A 27 inch advertising display hangs inside a kiosk window, in front of a vertical post 40 mm wide. Please design what joins the two.

The display has a VESA 100 mount: four M4 threads on a 100 mm square, centred on the post. It weighs 4.3 kg, is 622 mm wide and 45 mm deep, and its back is flat. The post's flat front runs from 90 mm below the display's centre to well above it. The display must come off from behind with an ordinary hex key. Allow for a cleaner pushing one side edge with 50 N. Dry indoor air. We build 100 kiosks a year, one display each.

The weight hardly matters: 4.3 kg about 25 mm in front of the plate is 1 N m. The cleaner's push decides. 50 N at 311 mm is 15.6 N m, or 156 N on each column of screws 100 mm apart. The push itself adds 25 N to the nearer column, which makes 181 N. The screws stand 30 mm outside the post's sides, so the plate bends with 181 × 30 = 5.4 N m. Across 130 mm of 2 mm sheet that is 63 MPa, comfortable for DC01.

So a flat square of 130 × 130 mm is enough, laser cut, with no folds. It leaves 15 mm of metal outside each hole centre. The post backs its full height, which gives two weld seams 130 mm long.

The four holes are 4.5 mm, for M4 with a little room to level the screen. They lie well clear of the post, so a key reaches the heads from behind. Corners are rounded to 6 mm, and the plate is powder coated with the frame.

CAD program (FreeCAD, mm):

```python
"""Display bracket."""

import FreeCAD as App
import Part
from FreeCAD import Vector

CLEAR = {3: 3.4, 4: 4.5, 5: 5.5, 6: 6.6, 8: 9.0}
SHEET = 2
VESA = 100


def square(across):
    return [(x * across / 2, y * across / 2) for x in (-1, 1) for y in (-1, 1)]


def centred(width, height, t, radius):
    """A plate on XY, centred on the origin, with rounded corners."""
    box = Part.makeBox(width, height, t, Vector(-width / 2, -height / 2, 0))
    corners = [e for e in box.Edges if e.BoundBox.ZLength > t / 2]
    return box.makeFillet(radius, corners)


def discs(diameter, points, t):
    return [Part.makeCylinder(diameter / 2, t + 2, Vector(x, y, -1)) for x, y in points]


def make_display_bracket():
    plate = centred(VESA + 30, VESA + 30, SHEET, 6)
    return plate.cut(discs(CLEAR[4], square(VESA), SHEET))  # VESA 100


result = make_display_bracket()
Part.show(result)
```
